This part holds the still half of a small outrunner motor on a drone's arm. Heights are from the arm's top face, on the motor axis.

- Arm: 6 mm thick, with a 9.3 mm centre hole. Four M3 screws on a 16 mm circle come from below and reach up to 2.5.
- Wound core: bore 9.26, from 4.5 to 10.1. Its coils hang 1 mm lower and send out three 1.6 mm leads.
- Two bearings, 4 x 8 x 3. The shaft's step bears on the upper one at 9.3, and its clip sits under the lower one at −4.2, with a 0.2 shim between.
- Rotating ring: bore 21.6, lower edge at 2.6.

The propeller lifts with 8 N and twists with 0.09 N m. The coils give off 8 W for long spells and 28 W for 15 s, so air must reach them. Dusty outdoor use. We build 1,200 a year.

The bearings should stand as far apart as the shaft allows, so the tube runs from 9.3 down to −4, into the arm's hole. That puts them 10.3 mm apart and centres the motor with a 9.2 mm pilot. Lift pulls the lower bearing up against a solid shoulder.

The tube wall over the bearings is only 0.6 mm, so I choose 7075, turned from bar and anodised. The seats are 8.02 mm, with room for retaining compound.

A 10.4 mm step carries the core at 4.5. The flange is 21 mm across, inside the ring's bore, and 2.5 mm thick. That gives five turns of M3 thread, and full-length screws end 1 mm under the coils.

Four notches, 6 mm wide, are milled between the screws. They let air up to the coils, and one is the way out for the leads.

CAD program (CadQuery, mm):

```python
"""Motor base. The bearing tube runs on into the arm as a pilot, which sets the bearings far apart"""

import cadquery as cq

BURR = 0.2
MOTOR_PCD = 16
BASE_D, BASE_T, TUBE_D, TUBE_H, PILOT_H, STATOR_SEAT_D, VENT_W = 21, 2.5, 9.2, 9.3, 4, 10.4, 6
BEARING_D = 8
BEARING_W = 3
BEARING_SHOULDER = 7.2
BEARING_SEAT = BEARING_D + 0.02  # room for retaining compound
Z_STATOR = 4.5


def vent_outline():
    """Four such notches let the air up into the coils; one is the way out for the three leads."""
    return cq.Sketch().rect(9.6, VENT_W).vertices().fillet(1.7)


stator_seat = cq.Workplane("XY").circle(STATOR_SEAT_D / 2).extrude(Z_STATOR)
tube = (
    cq.Workplane("XY", origin=(0, 0, -PILOT_H))
    .circle(TUBE_D / 2)
    .extrude(PILOT_H + TUBE_H)
    .edges("%CIRCLE")
    .chamfer(BURR)
)
vent = cq.Workplane("XY").placeSketch(vent_outline()).extrude(BASE_T).val()
vents = (
    cq.Workplane("XY")
    .polarArray(BASE_D / 2, 0, 360, 4)
    .eachpoint(lambda loc: vent.moved(loc))
)

base = (
    cq.Workplane("XY")
    .circle(BASE_D / 2)
    .extrude(BASE_T)
    .edges("%CIRCLE")
    .chamfer(BURR)
    .union(stator_seat)
    .union(tube)
    .faces(">Z")
    .workplane()
    .hole(BEARING_SHOULDER)
)
for end in (">Z", "<Z"):
    base = (
        base.faces(end)
        .workplane(origin=(0, 0, 0))
        .cskHole(BEARING_SEAT, BEARING_SEAT + 2 * BURR, 90, BEARING_W)
    )
base = (
    base.faces(">Z")
    .workplane(origin=(0, 0, 0))
    .polarArray(MOTOR_PCD / 2, 45, 360, 4)
    .hole(3)
    .cut(vents)
)

result = base
```
